A hydraulic cylinder lifts the tool at the back of a mower. Its front eye hangs on a 13.9 mm pin between two ears, and this is one of them; 600 a year.

Take the pin's axis, on the machine's middle plane, as datum. The ears stand on a flat steel pad 89 mm below it, which reaches from 32 mm behind the pin to 52 mm ahead. The cylinder's eye is 33 mm wide. The heads of the pad's screws begin 26.8 mm to each side of the middle.

The cylinder lies nearly level and points backward, from 7 degrees up to 21 down. At relief pressure it pushes forward on the pair with 15.7 kN or pulls back with 11.8. The ear stays on its pad for life.

Between the eye and the screw heads there is room for a plate of about 10 mm. I take 8 mm S235, standing 17 to 25 mm from the middle, which leaves the eye 0.5 mm a side.

Each ear gets half the push, 7.9 kN, 89 mm above the pad, so it is a short upright cantilever. Its foot is 79 mm long, nearly the whole pad, from 31 mm behind the pin to 48 ahead. The front edge slopes up from there to an eye of 18 mm radius. The most stressed place is about 55 mm broad, 54 mm below the pin: 7.9 kN × 54 mm on 3,970 mm³ gives 107 MPa. The two corners of the rear step are rounded by 6 mm.

The laser cuts outline and pin hole together, but the hole only to 13 mm: a cut through 8 mm plate strays and tapers by about the 0.1 mm of play that the pin has. Once both ears are welded on, drill and reamer open it to 14 mm through the pair. Nothing is bent, and the long foot gives the weld its length. On the inner side the bead runs unbroken; on the outer side the screw heads begin 1.8 mm from the plate, so there it stops short of each head.

The part in CadQuery (millimetres):

```python
"""Fixed ear, drawn lying flat: the origin is on the pin's axis at one face of the plate, not on the machine's middle plane; x points forward, y up, z through the thickness.

PAD_Z (the pad's underside) and BASE_PIN (forward, up) count from the mower's own origin on the floor; PIN_D is the finished hole.
"""

import math
import cadquery as cq

PAD_Z = 421
BASE_PIN = (-435, 518)
EAR_T = 8
PIN_D = 14
EAR_PAD = (138, 84, 8)


def polar(start, length, angle):
    return (start[0] + length * math.cos(math.radians(angle)), start[1] + length * math.sin(math.radians(angle)))


base = PAD_Z + EAR_PAD[2] - BASE_PIN[1]
ear = (
    cq.Workplane("XY")
    .polyline([(-31, base), (48, base), polar((0, 0), 18, 20), (-18, 0), (-18, base + 35), (-31, base + 26)])
    .close()
    .extrude(EAR_T)
    .edges("|Z")
    .filter(lambda e: base + 20 < e.Center().y < base + 40)
    .fillet(6)
)

result = (
    ear.union(cq.Workplane("XY").circle(18).extrude(EAR_T))
    .faces(">Z")
    .workplane(origin=(0, 0, EAR_T))
    .hole(PIN_D)
)
```
